A coupling hub slides on the stepped, keyed end of a servo motor's shaft and has to be held against the shaft's shoulder. The hub's end face is 22 across with a 14 bore, and stands 0.5 mm proud of the shaft's end. The shaft has an M5 thread, 12 deep; an M5 × 12 cap screw, head 8.5 across, is tightened to 4 N m. Everything turns at up to 5,000 rpm, in grease. Other screw heads turn overhead, starting 7 mm above the hub's end face, at radii from 10 to 20 mm. We need the piece between screw and hub, 500 a year.

The hub stands proud, so a flat disc under the screw presses on the hub and never touches the shaft. It is laser cut from 3 mm DC01 sheet; nothing in the job calls for a turned part.

It is 22 across, the same as the hub, and so bears on the whole end face. The screw pulls with about 4 / (0.2 × 0.005) = 4 kN, which is 18 MPa on the ring between 14 and 22. The top of the disc stays 4 mm below the screw heads overhead.

The hole is 5.5, a normal clearance for M5. With 3 mm of disc and the 0.5 mm gap, 8.5 mm of the screw is left in the shaft.

The part in CadQuery (millimetres):

```python
"""J1 end disc."""

import cadquery as cq

CLEAR = {3: 3.4, 4: 4.5, 5: 5.5, 6: 6.6, 8: 9, 10: 11}  # ISO 273 medium

END_DISC_THICK = 3
hub_d = 22
screw = 5

result = (
    cq.Workplane("XY")
    .circle(hub_d / 2)
    .circle(CLEAR[screw] / 2)
    .extrude(END_DISC_THICK)
)
```
